On a folding garden armchair, a post on the left side holds the armrest above the seat and swings with both. Its lower pivot is an 8 mm screw into the seat's edge, with a 2 mm spacer between. The screw's 16 mm head and washer, 7.2 mm high together, must sit below the outer face.

The upper pivot, 214 mm away, is an 8 mm barrel 28 mm long through a 4 mm steel tongue, whose middle lies 14 mm from the post's inner face. The tongue hangs from an 88 mm long plate whose face is 24 mm from this pivot, and turns about 80 degrees relative to the post, from above its end to behind its rear edge. Pressing on the arm loads the post with 1,040 N end to end; a side push adds up to 400 N at the top. The yearly need is 2,000, and the same number mirrored.

The post must straddle the tongue and still be stiff sideways, so it is 28 mm beech, routed with the grain along the line between the pivots. The upper end is slit 5 mm wide, which leaves two cheeks of 11.5 mm. A saw of 40 mm radius enters from both edges and gives the tongue room to turn. The head's radius is 22 mm about a point 2 mm below the pivot, which clears the plate by at least 2.6 mm. The post's rear edge comes closer, to 1.7 mm with the arm raised, and stops the arm if it is lifted further.

The lower end is larger, 29 mm in radius, because the side push bends it most: 400 N × 214 mm is 86 N m, about 16 MPa beside the bore. A 17 mm counterbore, 11 mm deep in the outer face, hides the screw head and leaves 17 mm of wood on the shank.

Between its ends the post bows about 22 mm off the pivot line. At 1,040 N that adds 23 N m, under 3 MPa with the direct load. Face edges are eased 2 mm.

CAD program (CadQuery, mm):

```python
"""Left post, here called link: x runs from the lower pivot to the upper, y forward, z outward from mid-thickness."""

from math import acos, atan2, cos, degrees, hypot, radians, sin
import cadquery as cq


def polar(point, length, angle):
    return point[0] + length * cos(radians(angle)), point[1] + length * sin(radians(angle))


def bearing(a, b):
    return degrees(atan2(b[1] - a[1], b[0] - a[0]))


def apex(a, from_a, b, from_b):
    """The point at these distances from a and b, left of the line from a to b."""
    base = hypot(b[0] - a[0], b[1] - a[1])
    return polar(a, from_a, bearing(a, b) + degrees(acos((base**2 + from_a**2 - from_b**2) / (2 * base * from_a))))


BOARD = 28  # planed thickness of the post
EASE = 2
PIVOT_HOLE = 8.3
COUNTERBORE = 17
LINK_GRIP = 17
TONGUE_T = 4
LINK_L = 214
LINK_HEEL, LINK_HEAD = ((-2, -5), 29), ((212, 0), 22)
LINK_BACK_R, LINK_HOLLOW_R = 340, 280
SLIT_W, SLIT_SAW_R, SLIT_SAW_X, SLIT_SAW_YS = TONGUE_T + 1, 40, 184, (27, -45)  # sawn in from both edges


def link_outline():
    (heel, heel_r), (head, head_r) = LINK_HEEL, LINK_HEAD
    back = apex(heel, LINK_BACK_R - heel_r, head, LINK_BACK_R - head_r)
    hollow = apex(heel, LINK_HOLLOW_R + heel_r, head, LINK_HOLLOW_R + head_r)
    a, b = (polar(back, LINK_BACK_R, bearing(back, end)) for end in (heel, head))
    c, d = (polar(hollow, LINK_HOLLOW_R, bearing(hollow, end)) for end in (head, heel))
    return (
        cq.Workplane("XY")
        .moveTo(*a)
        .threePointArc(polar(back, LINK_BACK_R, -90), b)
        .tangentArcPoint(c, relative=False)
        .tangentArcPoint(d, relative=False)
        .tangentArcPoint(a, relative=False)
        .close()
    )


slit = (
    cq.Sketch()
    .push([(SLIT_SAW_X, y) for y in SLIT_SAW_YS])
    .circle(SLIT_SAW_R)
    .reset()
    .push([(SLIT_SAW_X + SLIT_SAW_R, 0)])
    .rect(2 * SLIT_SAW_R, 2 * SLIT_SAW_R)
    .reset()
    .clean()
)

link = link_outline().extrude(BOARD / 2, both=True)
link = link.faces("|Z").edges().fillet(EASE)
link = link.cut(cq.Workplane("XY").placeSketch(slit).extrude(SLIT_W / 2, both=True))
link = link.faces(">Z").workplane(origin=(0, 0, 0)).pushPoints([(LINK_L, 0)]).hole(PIVOT_HOLE)
link = (
    link.faces(">Z")
    .workplane(origin=(0, 0, 0))
    .cboreHole(PIVOT_HOLE, COUNTERBORE, BOARD - LINK_GRIP)
)

result = link
```
